A hollow-shaft encoder rides on the rear end of a servo motor's shaft, and its case must be kept from turning without being held rigidly. The case is 50 mm across, with a 1 mm chamfer that leaves its front face 48 mm across. In that face, centred on the axis, there are four M3 threads on a 40 mm circle at 45 degrees. The fixed shield offers two M3 threads, 37.5 mm either side of the axis, in a floor 7 mm in front of that face; the floor is flat to 82.3 mm diameter. A 14 mm shaft turns in the middle. Heat and tolerances move the case up to 0.4 mm each way along the axis, while any rotation is a direct position error. Some angular adjustment at fitting is welcome. Build rate: 3,000 a year.

The case must float along the axis and stand still about it. Thin strip does that: it bends easily across its thickness and hardly at all in its plane. I use 0.2 mm stainless spring steel 301, laser-cut and formed.

A ring, 48 mm outside and 32 mm inside, screws to the case through four 3.4 mm holes and stays well clear of the shaft. Two opposite legs, 14 mm wide, run out to 32 mm from the axis, drop 7 mm to the floor and end in feet at 40.5 mm, just inside the flat. A leg is 70 times as wide as it is thick, which separates the two stiffnesses. The bends have a 1.2 mm inside radius, six times the thickness, which hard strip needs.

Each foot has a 3.4 × 7 mm slot across the leg. That lets the case be turned about 3 degrees each way before the screws are tightened.

CAD program (CadQuery, mm):

```python
"""Torque arm. Stiff in torsion; it gives 0.4 each way along the axis, for tolerances and the housing's growth."""

from math import cos, radians, sin
import cadquery as cq

SEAM = 279
CLEAR = {3: 3.4, 4: 4.5}
SHIELD_FLOOR = 1
ENCODER_AT = 287
ENCODER_PCD = 40
ARM_T, ARM_D, ARM_BORE, ARM_W, ARM_BEND = 0.2, 48, 32, 14, 1.2
ARM_DROP = ENCODER_AT - SEAM - SHIELD_FLOOR
ARM_LEG, ARM_SCREW, ARM_TIP, ARM_SLOT = 32, 37.5, 40.5, 7


def polar(r, angle):
    """The point at radius r, so many degrees from the top."""
    return -r * sin(radians(angle)), r * cos(radians(angle))


def circle_of(pcd, count, first=0):
    return [polar(pcd / 2, first + k * 360 / count) for k in range(count)]


ENCODER_SCREWS = circle_of(ENCODER_PCD, 4, 45)
ARM_SCREWS = [(-ARM_SCREW, 0), (ARM_SCREW, 0)]


def holes(places, d, depth):
    return cq.Workplane("XY").pushPoints(places).circle(d / 2).extrude(-depth)


t, low = ARM_T, -ARM_DROP
outer = ARM_BEND + t

arm = (
    cq.Workplane("XZ")
    .moveTo(0, 0)
    .lineTo(ARM_LEG + t - outer, 0)
    .tangentArcPoint((ARM_LEG + t, -outer), relative=False)
    .lineTo(ARM_LEG + t, low + t + ARM_BEND)
    .tangentArcPoint((ARM_LEG + t + ARM_BEND, low + t), relative=False)
    .lineTo(ARM_TIP, low + t)
    .lineTo(ARM_TIP, low)
    .lineTo(ARM_LEG + outer, low)
    .tangentArcPoint((ARM_LEG, low + outer), relative=False)
    .lineTo(ARM_LEG, -t - ARM_BEND)
    .tangentArcPoint((ARM_LEG - ARM_BEND, -t), relative=False)
    .lineTo(0, -t)
    .close()
    .extrude(ARM_W / 2, both=True)
    .mirror("YZ", union=True)
)
arm = arm.union(cq.Workplane("XY").circle(ARM_D / 2).extrude(-t))
arm = arm.cut(holes([(0, 0)], ARM_BORE, t))
arm = arm.cut(holes(ENCODER_SCREWS, CLEAR[3], t))

slots = (
    cq.Workplane("XY")
    .workplane(offset=low)
    .pushPoints(ARM_SCREWS)
    .slot2D(ARM_SLOT, CLEAR[3], 90)
    .extrude(t)
)

result = arm.cut(slots)
```
